Inside a robot's turret, motor and encoder cores rise through the waist in a loose braid with no jacket, and twist ±170°. Design the guard that shuts in this length above the turret floor. It turns with the turret.

Heights are from that floor, radii from the waist axis. A fixed steel cable tube, 50 mm outside, comes up through a 52 mm hole and ends at +4. The guard surrounds it without touching. The floor may be recessed up to 3 mm to seat the guard. At the top, a 4 mm rubber end cap closes round the loom, right under a cable clamp whose underside is at +92. A steel post stands 28 mm from the axis on one side, and a servo's flat flank 29 mm on another; the servo may reach 80 °C.

The cores carry 220 V motor current and are greased. There's no load beyond their rubbing. 300 a year.

The unjacketed 220 V cores call for an insulator, and the hot servo close by rules out soft plastics such as PVC. Phenolic laminate tube is stiff in a thin wall, stands the heat and grease, and comes as stock.

The neighbours leave a narrow ring between the 50 mm tube inside and the post at R 28 outside. A 55 mm tube with a 2 mm wall fits: its 51 mm bore turns round the fixed tube with 0.5 mm all round, and its outside clears the post by 0.5 mm and the servo by 1.5 mm.

It stands in the 3 mm recess, on the ledge round the 52 mm hole, and is bedded in sealant. From there it runs to +88, under the cap, which makes it 91 mm long.

Two saw cuts finish it. It has no holes or slots on which the moving cores could catch.

CAD program (FreeCAD, mm):

```python
"""Loom duct. An insulating tube that turns with the turret. It shuts in the loom's twisting length and the mouth of the cable tube.
Its lower end is drawn at z = 0, which is 3 below the turret floor. The constants count heights from the underside of the robot's base, where that floor is at 210."""

import FreeCAD as App
import Part
from FreeCAD import Vector

TUB_FLOOR = 210


def length(span):
    return abs(span[1] - span[0])


CLAMP_W = 16
LOOM_CLAMP_Z = 310
DUCT_D, DUCT_WALL, DUCT_CAP_T = 55, 2, 4
DUCT_Z = (TUB_FLOOR - 3, LOOM_CLAMP_Z - CLAMP_W / 2 - DUCT_CAP_T)

outer = Part.makeCylinder(DUCT_D / 2, length(DUCT_Z))
bore = Part.makeCylinder(DUCT_D / 2 - DUCT_WALL, length(DUCT_Z))
duct = outer.cut(bore)

result = duct
Part.show(result)
```
